Our public customers want maker, type, serial number and mass readable for the whole life of the grapple. Please design the plate that carries them.

It goes on the front of the frame, a flat painted steel plate 12 mm thick that may be drilled. The free field there is 72 mm wide and 44 mm high, between a window, a plate edge and welds. Nothing loads the piece, but rubble brushes past, and it sees mud, rain and pressure washing. The data are marked on it later, so leave a clear area for them. 120 a year.

Nothing loads this piece, so weather and scraping decide it. Aluminium 5052-H32 does not rust when its paint is scratched, and 1 mm is enough for a plate that lies flat on steel. It is laser cut, tumbled to take off the sharp edge, and painted black.

At 62 × 31 mm it leaves a margin of at least 5 mm all round in the free field. The corners are rounded to 1.5 mm so that they do not catch gloves.

Two grooved drive pins of 3 mm hold it. They need only drilled holes in the frame and do not shake loose as small screws can. The plate's holes are 3.4 mm wide and 54 mm apart, near the ends, which leaves 48 mm between the pin heads for the data.

The part in CadQuery (millimetres):

```python
"""Type plate."""

import cadquery as cq

WELD_PLAY = 0.2  # all round each drive pin in its hole; nothing is welded here
TYPE_W = 62
TYPE_H = 31
TYPE_T = 1
TYPE_RIVET_X = 27
RIVET_D = 3

result = (
    cq.Workplane("XY")
    .box(TYPE_W, TYPE_H, TYPE_T, centered=(True, True, False))
    .edges("|Z")
    .fillet(1.5)
    .pushPoints([(-TYPE_RIVET_X, 0), (TYPE_RIVET_X, 0)])
    .circle(RIVET_D / 2 + WELD_PLAY)
    .cutThruAll()
)
```
